Upright insulating barriers stand between the phases of a 15 kV air switch, and each needs two of these clips to hold it to the switch's earthed frame: 2400 clips a year, in damp air inside an outdoor cabinet. A barrier is a 5 mm laminate board of 2.9 kg that begins 5 mm in front of the frame and reaches 460 mm forward; it has two 9 mm holes for M8 bolts, 24 mm from the frame's face and 330 mm apart in height, each level with the middle of a 3 mm steel cross member whose flat face is 68 mm high. Half the clips lie on a barrier's left and half on its right, and live terminals stand 165 mm in front of the same face, 130 mm to either side of the barrier.

Little force is involved. The board's 28.5 N acts 208 mm in front of its bolts, and 5.9 N m over 330 mm is 18 N at each clip. A plain angle is therefore enough, laser-cut and folded from S235. I make it 3 mm thick to match the cross member that it is welded to.

It is 50 mm long, which leaves 9 mm at each end of the 68 mm flat for the weld. The foot is 26.5 mm wide.

The leg stands out 36 mm. That puts 12 mm of steel beyond the bolt's centre, and the nut stays clear of the bend. I keep it no longer because it is earthed metal pointing at live terminals.

The 9 mm hole is in the middle of the length. Turned end for end, the same clip fits the other side of a barrier, so one part serves both hands.

CAD program (FreeCAD, mm):

```python
"""Barrier clip."""

import math

import FreeCAD as App
import Part
from FreeCAD import Vector

SHEET, BEND = 3, 3  # 11 gauge and its inside radius
MID = SHEET / 2
CLEARANCE = {4: 4.2, 6: 6.6, 8: 9, 10: 11, 12: 13.5, 16: 17}  # holes by bolt or rivet
BARRIER_T = 5
CLIP_HOLE, BARRIER_FOOT, BARRIER_LEG, BARRIER_CLIP_L = 24, 25, 36, 50
X, Z = Vector(1, 0, 0), Vector(0, 0, 1)


def folded(end, corner, top, t=SHEET, r=BEND):
    """The section of a folded strip about its centre line, with inside radius r."""
    inner, outer = corner.x + t / 2, corner.x - t / 2
    bottom, upper = corner.y - t / 2, corner.y + t / 2
    centre = Vector(inner + r, upper + r, 0)
    diagonal = Vector(-math.sqrt(0.5), -math.sqrt(0.5), 0)

    foot_bottom = Vector(end.x, bottom, 0)
    foot_top = Vector(end.x, upper, 0)
    leg_inner = Vector(inner, top.y, 0)
    leg_outer = Vector(outer, top.y, 0)
    inside_start = Vector(centre.x, upper, 0)
    inside_end = Vector(inner, centre.y, 0)
    outside_start = Vector(outer, centre.y, 0)
    outside_end = Vector(centre.x, bottom, 0)

    edges = [
        Part.LineSegment(foot_bottom, foot_top).toShape(),
        Part.LineSegment(foot_top, inside_start).toShape(),
        Part.Arc(inside_start, centre + diagonal * r, inside_end).toShape(),
        Part.LineSegment(inside_end, leg_inner).toShape(),
        Part.LineSegment(leg_inner, leg_outer).toShape(),
        Part.LineSegment(leg_outer, outside_start).toShape(),
        Part.Arc(outside_start, centre + diagonal * (r + t), outside_end).toShape(),
        Part.LineSegment(outside_end, foot_bottom).toShape(),
    ]
    return Part.Face(Part.Wire(edges))


length = BARRIER_CLIP_L
holes = [0]

x = BARRIER_T / 2 + MID
section = folded(Vector(x + BARRIER_FOOT, MID, 0), Vector(x, MID, 0), Vector(x, BARRIER_LEG, 0))
piece = section.translated(Z * (-length / 2)).extrude(Z * length)
for z in holes:
    piece = piece.cut(Part.makeCylinder(CLEARANCE[8] / 2, 2 * x, Vector(0, CLIP_HOLE, z), X))

result = piece
Part.show(result)
```
